Three equal cross walls brace the box frame of a small helicopter, and the front two carry the channel under its engine. Each stands between two side plates whose inner faces are 208 mm apart and which curve away in their lowest 4.5 mm. From the floor and the wall's front face, the plates have 4.1 mm holes 17 and 89 mm up and 14 mm aft. The channel, 144 mm wide, rests 105 mm up, with M5 screws 14 mm aft and 50 mm either side of the middle. In a 3 g landing the worst wall carries about 1,350 N, and cables must pass through it. Yearly need: 300.

A flat web is stiff across the frame but offers nothing to fasten to, so I fold three flanges aft from one blank of 2.5 mm 5052-H32, an alloy that folds without cracking. Laser cutting makes the blank and all its holes, with no press tool for 300 a year.

The side flanges are 22 mm deep and start 6 mm above the floor, clear of the plates' bend. Each takes two blind rivets, so 1,350 N puts about 340 N of shear on each of the four.

The top flange is 144 mm long, as wide as the channel, and stops short of the side flanges so that the corners can fold freely.

Two windows of 76 × 59 mm let cables through and save weight. A 16 mm post stays between them, under the middle of the top flange.

The model, in FreeCAD:

```python
"""Bulkhead."""

import math
import FreeCAD as App
import Part
from FreeCAD import Vector

X = Vector(1, 0, 0)
Y = Vector(0, 1, 0)
Z = Vector(0, 0, 1)
SIDES = (-1, 1)
CLEAR = {3: 3.4, 4: 4.5, 5: 5.5, 6: 6.6, 8: 9, 10: 11}
RIVET_HOLE = 4.1
LONGERON = 20
LONGERON_Z = 313.5
FLOOR, SIDE, BULKHEAD = 1.5, 2, 2.5  # sheets
FRAME_HALF = 106
FLOOR_Z = LONGERON_Z + LONGERON + FLOOR
BULKHEADS, BULKHEAD_TOP, BULKHEAD_RIVETS = (-236, -122, 176), 440, (352, 424)
BULKHEAD_FLANGE, BULKHEAD_HOLE = 22, 14
CRADLE_HALF = 72
CRADLE_SCREWS = [(x + BULKHEAD_HOLE, y) for x in BULKHEADS[:2] for y in (-50, 50)]


def rounded(corners, radius=0):
    """A flat polygon with round corners: (x, y, z), or (x, y, z, its own radius)."""
    spots, arcs = [Vector(*c[:3]) for c in corners], []
    for k, (p, c) in enumerate(zip(spots, corners)):
        r = c[3] if len(c) > 3 else radius
        if not r:
            arcs.append((p, None, p))
            continue
        a = (spots[k - 1] - p).normalize()
        b = (spots[(k + 1) % len(spots)] - p).normalize()
        half = a.getAngle(b) / 2
        m = p + (a + b).normalize() * (r / math.sin(half) - r)
        arcs.append((p + a * (r / math.tan(half)), m, p + b * (r / math.tan(half))))
    edges = []
    for (a, m, b), (c, _, _) in zip(arcs, arcs[1:] + arcs[:1]):
        if m is not None:
            edges.append(Part.Arc(a, m, b).toShape())
        if (c - b).Length > 1e-6:
            edges.append(Part.LineSegment(b, c).toShape())
    return Part.Face(Part.Wire(edges))


def drill(d, spots, way, depth):
    return [Part.makeCylinder(d / 2, depth, Vector(*p), way) for p in spots]


def make_bulkhead():
    """A web across the frame with three flanges that point aft"""
    half, top, t = FRAME_HALF - SIDE, BULKHEAD_TOP - FLOOR_Z, BULKHEAD
    inside, outside = 3, 3 + t  # bend radii
    web = rounded([
        (BULKHEAD_FLANGE, -half, 6),
        (0, -half, 6, outside),
        (0, half, 6, outside),
        (BULKHEAD_FLANGE, half, 6),
        (BULKHEAD_FLANGE, half - t, 6),
        (t, half - t, 6, inside),
        (t, t - half, 6, inside),
        (BULKHEAD_FLANGE, t - half, 6),
    ]).extrude(Z * (top - 8 - 6))
    flange = rounded([
        (0, -CRADLE_HALF, top - 8),
        (0, -CRADLE_HALF, top, outside),
        (BULKHEAD_FLANGE, -CRADLE_HALF, top),
        (BULKHEAD_FLANGE, -CRADLE_HALF, top - t),
        (t, -CRADLE_HALF, top - t, inside),
        (t, -CRADLE_HALF, top - 8),
    ]).extrude(Y * (2 * CRADLE_HALF))
    web = web.fuse(flange).removeSplitter()

    cuts = []
    for s in SIDES:
        window = [(0, s * 8, 22), (0, s * 84, 22), (0, s * 84, top - 24), (0, s * 8, top - 24)]
        cuts.append(rounded(window, 14).extrude(X * t))
        cuts += drill(RIVET_HOLE, [(BULKHEAD_HOLE, s * half, z - FLOOR_Z) for z in BULKHEAD_RIVETS], Y * -s, t)
    cuts += drill(CLEAR[5], [(BULKHEAD_HOLE, y, top) for _, y in CRADLE_SCREWS[:2]], Z * -1, t)
    return web.cut(cuts)


result = make_bulkhead()
Part.show(result)
```
